A row of eight steel fingers reaches under one side of a bag in a robot's gripper. This part holds the fingers and hangs between two steel end plates.

Datum: the middle of the part; Y along the row, Z up.

- Fingers: round rods of 14 mm, upright, at a pitch of 80 mm from Y = -280 to 280 mm. Each has an M6 cross thread at Z = 16 mm, and its top is at Z = 31 mm. They must be replaceable one by one.
- End plates: faces at Y = -314 and 314 mm, each with two 11 mm holes at Z = -19 and 19 mm.
- The bag's side may come within 17 mm of the fingers' axes.
- In the hardest move a finger carries up to 180 N, up to 225 mm from its axis.
- It swings with every bag, so keep it light. Dusty air.
- 1,200 a year.

Each finger works like a lever in its socket: 180 N × 225 mm is 41 N m. A deep hole keeps the pressure low, so the bar is 60 mm high and the hole goes right through. The edge pressure is then about 5 MPa, which aluminium takes easily.

The bar is flat 6061-T6 stock, 30 x 60 mm, sawn to 628 mm. At 30 mm wide it leaves almost 8 mm beside each 14.25 mm hole and stays 2 mm clear of the bag. Through the weakest section, at a finger hole, eight such loads would bend it with about 12 MPa.

An M6 screw enters each finger's cross thread from the outer face, away from the bag, so one finger can be changed alone. Two M10 threads in each end take the end plates' screws. They break into the last finger's hole, so the screws must stop short of it.

The part in build123d (millimetres):

```python
"""Finger bar."""

from collections import namedtuple
from functools import cache
from build123d import *

LEAD_IN = 1  # the chamfer of a seat, and of most turned edges
UP = (0, 0, 1)
DOWN = (0, 0, -1)
AHEAD = (1, 0, 0)
PITCH = {3: 0.5, 4: 0.7, 5: 0.8, 6: 1, 8: 1.25, 10: 1.5, 12: 1.75, 16: 2, 20: 2.5}  # ISO 261
CLEARANCE = {3: 3.4, 4: 4.5, 5: 5.5, 6: 6.6, 8: 9, 10: 11, 12: 13.5, 16: 17.5, 20: 22}  # ISO 273
HEAD = {3: 5.5, 4: 7, 5: 8.5, 6: 10, 8: 13, 10: 16, 12: 18, 16: 24, 20: 30}  # ISO 4762
COUNTERSINK = {CLEARANCE[6]: 13.7, CLEARANCE[10]: 22.7}  # for ISO 10642, by the hole
FRAME_Y = 342
BUSH_COLLAR = 3
SWING_ARM = 15
CARRIER = 10  # the thickness of an end plate
BAR_WIDE = 30
BAR_HIGH = 60
ARM_Y = FRAME_Y - BUSH_COLLAR - SWING_ARM  # the end plates' outer faces
BAR_HALF = ARM_Y - CARRIER
FINGERS = 8
FINGER_PITCH = 80
FINGER_D = 14


def facing(at, way):
    """A place whose +Z points along way."""
    return Location(Plane(Vector(at), z_dir=Vector(way)))


def point(frame, *at):
    return (frame * Pos(*at)).position


def heading(frame, way=UP):
    return point(frame, *way) - frame.position


Cut = namedtuple("Cut", "kind at way d depth")  # drill, sink, tap, tap through, ream, dowel (reamed blind), seat (a fit, with a lead-in) or pocket; way points into the metal


def cut(kind, frame, d, depth):
    """A hole down the -Z of frame, whose origin is on the face."""
    return [Cut(kind, frame.position, heading(frame, DOWN), d, depth)]


def tapped(frames, thread, depth, kind="tap"):
    return [c for frame in frames for c in cut(kind, frame, thread, depth)]


def drilled(frames, thread, depth, sunk=0):
    """Clearance holes, counterbored by sunk."""
    bores = [c for frame in frames for c in cut("pocket", frame, HEAD[thread] + 2, sunk)] if sunk else []
    return bores + [c for frame in frames for c in cut("drill", frame, CLEARANCE[thread], depth)]


def outline(points, plane=Plane.XY):
    """A face through corners (x, y) or (x, y, radius)."""
    with BuildSketch(plane) as sketch:
        area = sum(a[0] * b[1] - a[1] * b[0] for a, b in zip(points, points[1:] + points[:1]))
        Polygon(*[p[:2] for p in (points if area > 0 else points[::-1])], align=None)
        for x, y, radius in (p for p in points if len(p) > 2 and p[2]):
            fillet(sketch.vertices().sort_by_distance((x, y, 0))[0], radius)
    return sketch.sketch


def spun(points):
    """A solid of revolution about Z through corners (r, z) or (r, z, radius)."""
    with BuildPart() as solid:
        revolve(outline(points, Plane.XZ), Axis.Z)
    return solid.part


def drum(d, z0, z1, bore=0):
    return spun([(bore / 2, z0), (d / 2, z0), (d / 2, z1), (bore / 2, z1)])


@cache
def cutter(kind, d, depth):
    r = d / 2
    if kind == "tap":
        core, tip = r - PITCH[d] / 2, depth + 3 * PITCH[d]
        return spun([(0, -0.5), (r, -0.5), (r, depth), (core, depth), (core, tip), (0, tip + 0.6 * core)])
    if kind == "dowel":
        return drum(d, -0.5, depth + 0.6 * r)
    if kind == "sink":
        return spun([(0, -0.5), (COUNTERSINK[d] / 2 + 0.5, -0.5), (r, COUNTERSINK[d] / 2 - r), (r, depth), (0, depth)])
    if kind == "seat":
        return spun([(0, -0.5), (r + LEAD_IN + 0.5, -0.5), (r, LEAD_IN), (r, depth), (0, depth)])
    return drum(d, -0.5, depth)


def machine(cuts):
    """Takes the cuts out of the piece that is being built."""
    for kind in ("seat", "pocket", "ream", "dowel", "drill", "sink", "tap", "tap through"):
        if tools := [facing(c.at, c.way) * cutter(c.kind, c.d, c.depth) for c in cuts if c.kind == kind]:
            add(tools, mode=Mode.SUBTRACT)


BAR_SCREWS = (-19, 19)
FINGER_SCREW = 16
FINGER_YS = [(k - (FINGERS - 1) / 2) * FINGER_PITCH for k in range(FINGERS)]
FINGER_SCREW_PLACES = [facing((BAR_WIDE / 2, y, FINGER_SCREW), AHEAD) for y in FINGER_YS]
BAR_CUTS = [*[c for y in FINGER_YS for c in cut("drill", Pos(0, y, BAR_HIGH / 2), FINGER_D + 0.25, BAR_HIGH)], *drilled(FINGER_SCREW_PLACES, 6, BAR_WIDE / 2),
            *tapped([facing((0, side * BAR_HALF, z), (0, side, 0)) for side in (1, -1) for z in BAR_SCREWS], 10, 30, "tap through")]  # into the last finger's hole

with BuildPart() as bar:
    Box(BAR_WIDE, 2 * BAR_HALF, BAR_HIGH)
    machine(BAR_CUTS)

result = bar.part
```
